The slide for one finger of an electric gripper. Datum: the pinion's axis, with x along the travel and z up from the guide's floor.

The pinion has 22 teeth of module 1 and gives up to 227 N. The acetal guide leaves a lane from y = 10 to 20 mm, 12 mm high. A groove in its floor at y = 16.2 mm takes 3 mm pins; its end centres lie at x = −25 and +24 mm. Behind the slide the lane ends at x = −34 mm in a wall slanted 30°. A shroud of 13.7 mm radius surrounds the pinion, and an identical slide works opposite, turned by half a turn.

Open, the finger's seat is at x = 47 mm, centred on y = 0, 19 mm wide. It takes two M4 screws at y = ±4.5, z = 6 mm, with 7 mm sleeves half sunk. A guard plate sits on top, with one M3 screw at x = 42.5, y = 0. Travel is 25 mm inward. A 150 N knock acts 91 mm beyond the finger's screws. Rinsed daily, no oil in the guide; 600 a year.

The teeth run beside the pinion, but the finger must sit on the centre line. So the slide is an L: a toothed bar in the lane, and an 8 mm thick head that crosses to y = −9.5 mm. It is milled from stainless 303 flat bar, which stands the rinsing, and passivated.

At 11.9 mm high it has 0.1 mm of play in the lane. Twelve tooth gaps cover the stroke. Two 3 mm pins, pressed in 24 mm apart, run in the floor groove and meet its ends after 25 mm, so they guide the slide and also stop it. The tail is slanted at 30° like the wall behind it and stops 0.9 mm short of it.

A knock on the finger twists the head where it joins the bar: 150 × 91 / 175 = 78 MPa in shear. A 3.5 mm radius eases that inner corner. The sleeve seats are 1.6 mm deep, and the M4 threads go right through the head.

The model, in build123d:

```python
"""Rack, drawn with the jaw open. The z axis is the pinion's, and the guide's floor lies at z = 171."""

import math
from collections import namedtuple
from build123d import *

DOWEL_PRESS = 0.02
PITCH = {2: 0.4, 2.5: 0.45, 3: 0.5, 4: 0.7, 6: 1, 8: 1.25, 10: 0.75}  # M10 is a fine thread
CLEAR = {2: 2.4, 2.5: 2.9, 3: 3.4, 4: 4.5, 6: 6.6, 8: 9}
GRIPPER_END = 183
MODULE, PINION_TEETH, BACKLASH = 1, 22, 0.1
RACK_Z, RACK_BACK, RACK_TAIL, RACK_HEAD, RACK_PLAY = 171, 20, -8, 8, 0.05
TAIL_SLANT = 30
GUARD_T = 2
GUARD_SCREW_X = 42.5
GUIDE_Y = 16.2
GUIDE_PINS = (0, 24)
GUIDE_D = 3
FINGER_X = 47
FINGER_W = 19
FINGER_HOLES = 9
FINGER_SCREW_Z = 177
FINGER_M, SLEEVE, SLEEVE_SEAT = 4, (5.3, 7, 3), 1.6  # a centring sleeve round each of a finger's screws: bore, outside, length
DOWN = (Align.CENTER, Align.CENTER, Align.MAX)
Holes = namedtuple("Holes", "kind plane spots d depth above", defaults=(0,))  # the plane's z points out of the metal


def tan(degrees):
    return math.tan(math.radians(degrees))


def polar(r, degrees):
    return r * math.cos(math.radians(degrees)), r * math.sin(math.radians(degrees))


def top(z):
    return Plane.XY.offset(z)


def radial(r, degrees, z):
    """A plane that looks out from the z axis, with its x along that axis."""
    return Plane((*polar(r, degrees), z), (0, 0, 1), (*polar(1, degrees), 0))


def tap_drill(h):
    """Diameter and depth of the drilled hole under a blind thread."""
    return h.d - PITCH[h.d], h.depth + 1.6 * PITCH[h.d]


def sink(*patterns):
    """Cuts hole patterns into the part that is being built."""
    for h in patterns:
        with Locations(*[h.plane.location * Pos(x, y, h.above) for x, y in h.spots]):
            Cylinder((CLEAR[h.d] if h.kind == "countersunk" else h.d) / 2, h.depth + h.above, align=DOWN, mode=Mode.SUBTRACT)
            if h.kind == "tapped":
                Cylinder(tap_drill(h)[0] / 2, tap_drill(h)[1] + h.above, align=DOWN, mode=Mode.SUBTRACT)
            if h.kind == "countersunk":  # ISO 10642
                Cone(0, 1.12 * h.d + h.above, 1.12 * h.d + h.above, align=DOWN, mode=Mode.SUBTRACT)


def jaw_guard_hole():
    return Holes("countersunk", top(GUARD_T), [(GUARD_SCREW_X, 0)], 3, GUARD_T)


PITCH_R = MODULE * PINION_TEETH / 2
RACK_GAPS = [(k + 0.5) * math.pi * MODULE for k in range(-2, 10)]


def rack_outline():
    tips, back, neck = PITCH_R - MODULE, RACK_BACK - RACK_PLAY, FINGER_X - RACK_HEAD
    heel = RACK_TAIL + tan(TAIL_SLANT) * (back - tips)
    with BuildSketch(top(RACK_Z + RACK_PLAY)) as flat:
        Polygon((RACK_TAIL, tips), (neck, tips), (neck, -FINGER_W / 2), (FINGER_X, -FINGER_W / 2), (FINGER_X, back), (heel, back), align=None)
        fillet([flat.vertices().sort_by_distance((*corner, 0))[0] for corner in ((neck, tips), (heel, back))], 3.5)
    return flat.sketch


FINGER_SCREWS = [(0, -FINGER_HOLES / 2), (0, FINGER_HOLES / 2)]
RACK_T = GRIPPER_END - RACK_Z - 2 * RACK_PLAY


def rack_holes():
    """For the guide pins, the guard's screw, the finger's screws and their centring sleeves."""
    face, head = top(GRIPPER_END - RACK_PLAY), radial(FINGER_X, 0, FINGER_SCREW_Z)
    return (Holes("reamed through", face, [(x, GUIDE_Y) for x in GUIDE_PINS], GUIDE_D - DOWEL_PRESS, RACK_T), Holes("tapped", face, jaw_guard_hole().spots, 3, 7),
            Holes("tapped through", head, FINGER_SCREWS, FINGER_M, RACK_HEAD + 0.5), Holes("milled", head, FINGER_SCREWS, SLEEVE[1], SLEEVE_SEAT))


flat, half = rack_outline(), lambda depth: math.pi * MODULE / 4 + BACKLASH / 2 - depth * MODULE * tan(20)
with BuildPart() as rack:
    extrude(flat, RACK_T)
    with BuildSketch(top(RACK_Z)):
        with Locations(*[(x, PITCH_R) for x in RACK_GAPS]):
            Polygon((-half(-1), -MODULE), (half(-1), -MODULE), (half(1.25), 1.25 * MODULE), (-half(1.25), 1.25 * MODULE), align=None)
    extrude(amount=GRIPPER_END - RACK_Z, mode=Mode.SUBTRACT)
    sink(*rack_holes())

result = rack.part
```
